- Bottom plate of a 30 kg benchtop analyzer; everything stands on it. Coordinates (x from middle, y from front).
- Feet: M6 studs (±195, 60/460). Deck posts: M6 from below (±235, 145/465).
- Stage rail, 260 long on x 0: eleven M3, 25 apart, from y 85.2. Its motor bracket: M4 from below (±9, 344.2). Sensor M3 (18.2, 321.2); end stop M5 (-11, 80.6).
- M4 from above: shell brackets (±230, 55), front strip (±55, 35), rear panel (-170/0/170, 491).
- Hood: M4 into the side edges at y 170, 305, 440; inside width 504.
- The front shell, inside 496 wide, ends at y 127. Its recess fills x ±115 to y 71, except for a notch 158 wide from y 18, where the front strip stands.
- Two people lift it by the side edges at y 238.
- Stage cables are tied down to it.
- 300 a year.

The stage rail bolts straight to this plate, so it must be flat as bought. I use 8 mm aluminium tooling plate, laser-cut to outline, then drilled and tapped.

The hood's screws enter the side edges. In 8 mm an M4 thread keeps 2 mm of metal above and below; in 6 mm it would keep 1 mm. Lifting asks less: even with all 30 kg at mid-width, 294 x 503 / 4 / (433 x 8² / 6) gives about 8 MPa.

Behind y 130 the plate is 503 mm wide, 0.5 mm short of the hood at each side. In front it steps in to 490 mm to fit inside the shell. A bay 244 mm wide and back to y 73 clears the shell's recess. A 152 mm tongue runs forward through the notch to y 20 and carries the front strip.

Pairs of 4.5 mm holes take cable ties. The edges are brushed to a 0.3 mm break, and the holes are countersunk 0.3 mm underneath, where hands go.

The model, in CadQuery:

```python
"""Base."""

import cadquery as cq

SIDES = (-1, 1)
CLEAR = {4: 4.5, 6: 6.6}  # clearance holes; tapped holes are drawn at the thread's size


def grid(dx, dy, x=0, y=0):
    """The corners of a rectangle about x, y, or a pair of points if one side is 0."""
    return sorted({(x + i * dx / 2, y + j * dy / 2) for i in SIDES for j in SIDES})


WIDTH = 508
SHELL_Y = 115
LIP = 12
STRIP_X = 76
STRIP_Y = 20
SHEET = 2
EDGE_BREAK = 0.3  # hood, rear panel and base are too large to tumble: their cut blanks are brushed on both sides
PLATE_T = 8
PANEL_Y = 506
INSIDE_X = WIDTH / 2 - SHEET
CHASSIS_X = INSIDE_X - 0.5
BOSS_Y, BAY_X, BAY_Y, DECK_X, ANGLE_HOLE = 40, 122, 73, 245, 15
POSTS = grid(470, 320, 0, 305)
FEET = grid(390, 400, 0, 260)
ANGLES, STRIP_BOLTS = grid(460, 0, 0, BOSS_Y + ANGLE_HOLE), grid(110, 0, 0, STRIP_Y + ANGLE_HOLE)
PANEL_BOLTS = [(x, PANEL_Y - ANGLE_HOLE) for x in (-170, 0, 170)]
HOOD_LOW = [(y, 0) for y in (170, 305, 440)]
CHIP_Y = 174
SIPPER_Y = -16
CARRIAGE_L = 45.4
RAIL_PITCH = 25
STOP_HEAD = 8.5
WELL_PITCH = 9
PLATE_Y, REACH = CHIP_Y + SIPPER_Y + 3.5 * WELL_PITCH, 124  # middle of the sample plate that the stage carries, and how far behind it the carriage stands
STAGE_Y = PLATE_Y + REACH
Y_HOME, Y_AWAY, Y_RAIL = 4, 206, 260  # the carriage's travel toward the motor and away from it, and the rail's length

# cable ties pass through two holes: across the way that the cable runs
TIES_BACK = [(-50, 268), (-112, 300), (-112, 435), (66, 268), (112, 300), (112, 420), (34, 425)]
TIES_RIGHT = [(95, 470)]
TIE_HOLES = [p for x, y in TIES_BACK for p in grid(9, 0, x, y)] + [p for x, y in TIES_RIGHT for p in grid(0, 9, x, y)]

# Where the parts of the Y axis sit on the base
end = STAGE_Y + Y_HOME + CARRIAGE_L / 2
middle, count = end - Y_RAIL / 2, (Y_RAIL - 10) // RAIL_PITCH + 1
RAIL_BOLTS = [(0, middle + (k - (count - 1) / 2) * RAIL_PITCH) for k in range(count)]
SENSOR = [(18.2, end - 19)]
STOP = [(-11, STAGE_Y - Y_AWAY - CARRIAGE_L / 2 - STOP_HEAD / 2)]
BRACKET_BOLTS = grid(18, 0, 0, end + PLATE_T / 2)


def block(x, y0, y1, r):
    """A block from -x to x and y0 to y1, its upright corners rounded by r."""
    return (
        cq.Workplane("XY", origin=(0, (y0 + y1) / 2, 0))
        .rect(2 * x, y1 - y0)
        .extrude(PLATE_T)
        .edges("|Z")
        .fillet(r)
    )


base = (
    block(DECK_X, BOSS_Y + SHEET, PANEL_Y, 4)
    .union(block(CHASSIS_X, SHELL_Y + LIP + 3, PANEL_Y, 4))
    .cut(block(BAY_X, 0, BAY_Y, 4))
    .union(block(STRIP_X, STRIP_Y, SHELL_Y, 2))  # tongue under the lower strip
)
base = base.faces(">Z").edges().chamfer(EDGE_BREAK)

for d, points in (
    (CLEAR[6], POSTS),
    (6, FEET),
    (4, ANGLES + STRIP_BOLTS + PANEL_BOLTS),
    (3, RAIL_BOLTS + SENSOR),
    (5, STOP),
    (CLEAR[4], BRACKET_BOLTS + TIE_HOLES),
):
    base = base.faces(">Z").workplane(origin=(0, 0, 0)).pushPoints(points).hole(d)

base = base.faces("<Z").edges().chamfer(EDGE_BREAK)  # underneath, where the hands take it, the holes too

for s in SIDES:
    hood_holes = (
        cq.Workplane("YZ", origin=(s * CHASSIS_X, 0, PLATE_T / 2))
        .pushPoints(HOOD_LOW)
        .circle(4 / 2)
        .extrude(-s * 9)
    )
    base = base.cut(hood_holes)

result = base
```
